A connection panel stands over the elbow motor of a robot arm, on one leg at each side. Design the one on the right. Datum: elbow axis, centre plane, and the arm's rim as height 0; right is negative y.

- Arm: M5 threads in the rim at x −20 and 32, y −62.
- Panel: 2 mm thick, its front end tilted up by 4°. Its origin on top is at x −9, height 154. In its own plane it has screw holes for M4 at x −8 and 54, y −51, driven from above.
- The motor between the legs is 60 mm square. The cover's wall allows nothing beyond 77 mm from the centre plane.
- The arm's screws must be reachable from above with the leg in place.
- A conduit pulls the panel sideways with up to 50 N, shared by both legs.
- Yearly number: 600.

Two flanges and an upright web make a bent sheet part: 3 mm mild steel, laser-cut, folded twice and zinc-plated.

The web's inner face stands 41 mm from the centre plane, 11 mm clear of the motor. Both flanges turn outward. The foot reaches 70 mm and carries two 5.5 mm holes. The upper flange stops at 57 mm, so a key drops straight past it onto the foot's screws at 62 mm. That flange is folded along the panel's 4° slope and lies flat under it. Three millimetres is thin for M4 threads, so it has 5.4 mm holes for self-clinching nuts. These end 1.3 mm from the bend, and folding would pull them oval: they are laser-cut as 4 mm pilots and opened to 5.4 mm after folding. Their middles lie 6 mm from the flange's edge, where M4 nuts ask for about 7, so that edge is backed while the nuts are pressed in.

A window of 44 × 96 mm lightens the web. Beside it 37 mm of sheet remains. With 25 N at the panel, 115 mm above the window's lower corners, the bending stress is about 52 MPa, well under the steel's 235.

The model, in build123d:

```python
"""Right leg. x = 0 is the elbow axis and y = 0 the centre plane; the arm's rim lies at z = 486."""

import math
from typing import NamedTuple
from build123d import *

UP = (0, 0, 1)
FORE = (1, 0, 0)
LEFT = (0, 1, 0)
PITCH = {3: 0.5, 4: 0.7, 5: 0.8, 6: 1, 8: 1.25, 10: 1.5, 12: 1.75, 14: 1, 16: 1.5, 22: 1.5, 36: 1.5}
CLEAR = {3: 3.4, 4: 4.5, 5: 5.5, 6: 6.6, 8: 9, 10: 11}
COUNTERSINK = 6.72  # ISO 10642 M3
CLINCH = {3: (4.2, 6.3, 1.5), 4: (5.4, 7.9, 2)}


class Holes(NamedTuple):
    """Like holes: (x, y, z) of each mouth, the way in, diameter and depth."""
    mouths: list
    way: tuple
    d: float
    depth: float
    kind: str = "drilled"  # all go through, but "tapped blind" and "bored blind"; also "tapped", "reamed" and "countersunk"
    head: tuple = ()  # diameter and depth of a counterbore


SHEET_T = 2
CHASSIS_TOP = 486
POST_Y = 62
LEG_SCREW_X = (-20, 32)
USER_AT, USER_TILT = (-9, 0, 640), 4
LEG_WEB_Y, LEG_X, LEG_TOP_X, LEG_FOOT_Y, LEG_TOP_Y, LEG_WINDOW = 41, (-28, 53), (-17, 63), 70, 57, (44, 96)
LEG_T, LEG_BEND, LEG_TOP_SCREWS = 3, 3, [(-8, 51), (54, 51)]
USER_ON_ARM = Pos(*USER_AT) * Rot(0, -USER_TILT, 0)


def oblong(length, width, corner=0, at=(0, 0)):
    with BuildSketch() as sketch:
        with Locations(at):
            RectangleRounded(length, width, corner) if corner else Rectangle(length, width)
    return sketch.sketch


def polygon(points, plane=Plane.XY):
    """A face through (x, y) or (x, y, radius of that corner)."""
    with BuildSketch(plane) as sketch:
        Polygon(*[p[:2] for p in points], align=None)
        for p in points:
            if len(p) > 2:
                fillet(sketch.vertices().sort_by_distance((*p[:2], 0))[0], p[2])
    return sketch.sketch


def bend_section(corner, along, down, t, r, plane):
    """An angle of sheet: its outer corner, and the signed lengths of its two legs."""
    (x, y), sx, sy = corner, math.copysign(t, along), math.copysign(t, down)
    return polygon([(x, y, r + t), (x + along, y), (x + along, y + sy), (x + sx, y + sy, r), (x + sx, y + down), (x, y + down)], plane)


def hole_section(holes):
    """(r, depth) round half of one hole."""
    r, depth = holes.d / 2, holes.depth
    if holes.kind == "tapped blind":
        core, end = r - PITCH[holes.d] / 2, depth + 2 * PITCH[holes.d]
        return [(0, 0), (r, 0), (r, depth), (core, depth), (core, end), (0, end + 0.6 * core)]
    if holes.kind == "countersunk":
        return [(0, 0), (COUNTERSINK / 2, 0), (r, COUNTERSINK / 2 - r), (r, depth), (0, depth)]
    if holes.head:
        return [(0, -0.5), (holes.head[0] / 2, -0.5), (holes.head[0] / 2, holes.head[1]), (r, holes.head[1]), (r, depth), (0, depth)]
    return [(0, 0), (r, 0), (r, depth), (0, depth)]


def drill(*patterns):
    for holes in patterns:
        with BuildPart(mode=Mode.PRIVATE) as tool:
            revolve(polygon(hole_section(holes), Plane.XZ), Axis.Z)
        add([Plane(p, z_dir=holes.way).location * tool.part for p in holes.mouths], mode=Mode.SUBTRACT)


def leg_corners():
    """(x, z) of the web's flat part: two corners at the foot's bend, two at the top bend."""
    bend = LEG_T + LEG_BEND
    top = [(USER_ON_ARM * Pos(x, 0, -SHEET_T - bend)).position for x in LEG_TOP_X[::-1]]
    return [(x, CHASSIS_TOP + bend) for x in LEG_X] + [(p.X, p.Z) for p in top]


def leg_window():
    corners = leg_corners()
    return oblong(*LEG_WINDOW, 10, (sum(LEG_X) / 2, (corners[0][1] + corners[3][1]) / 2))


def leg_holes(side):
    return Holes([(x, side * POST_Y, CHASSIS_TOP) for x in LEG_SCREW_X], UP, CLEAR[5], LEG_T)


def leg_nut_holes(side):
    way = USER_ON_ARM.z_axis.direction * -1
    return Holes([tuple((USER_ON_ARM * Pos(x, side * y, -SHEET_T)).position) for x, y in LEG_TOP_SCREWS], tuple(way), CLINCH[4][0], LEG_T)


def make_left_leg():
    bend, web = LEG_T + LEG_BEND, Plane.XZ.offset(-LEG_WEB_Y)
    with BuildPart() as part:
        extrude(polygon(leg_corners(), web), LEG_T, dir=LEFT)
        extrude(web * leg_window(), LEG_T, dir=LEFT, mode=Mode.SUBTRACT)
        foot = bend_section((LEG_WEB_Y, CHASSIS_TOP), LEG_FOOT_Y - LEG_WEB_Y, bend + 0.01, LEG_T, LEG_BEND, Plane.YZ.offset(LEG_X[0]))
        extrude(foot, LEG_X[1] - LEG_X[0], dir=FORE)
        top = bend_section((LEG_WEB_Y, -SHEET_T), LEG_TOP_Y - LEG_WEB_Y, -bend - 0.01, LEG_T, LEG_BEND, Plane.YZ.offset(LEG_TOP_X[0]))
        extrude(USER_ON_ARM * top, LEG_TOP_X[1] - LEG_TOP_X[0], dir=USER_ON_ARM.x_axis.direction)
        drill(leg_holes(1), leg_nut_holes(1))
    return part.part


with BuildPart() as part:
    add(mirror(make_left_leg(), Plane.XZ, mode=Mode.PRIVATE))

result = part.part
```
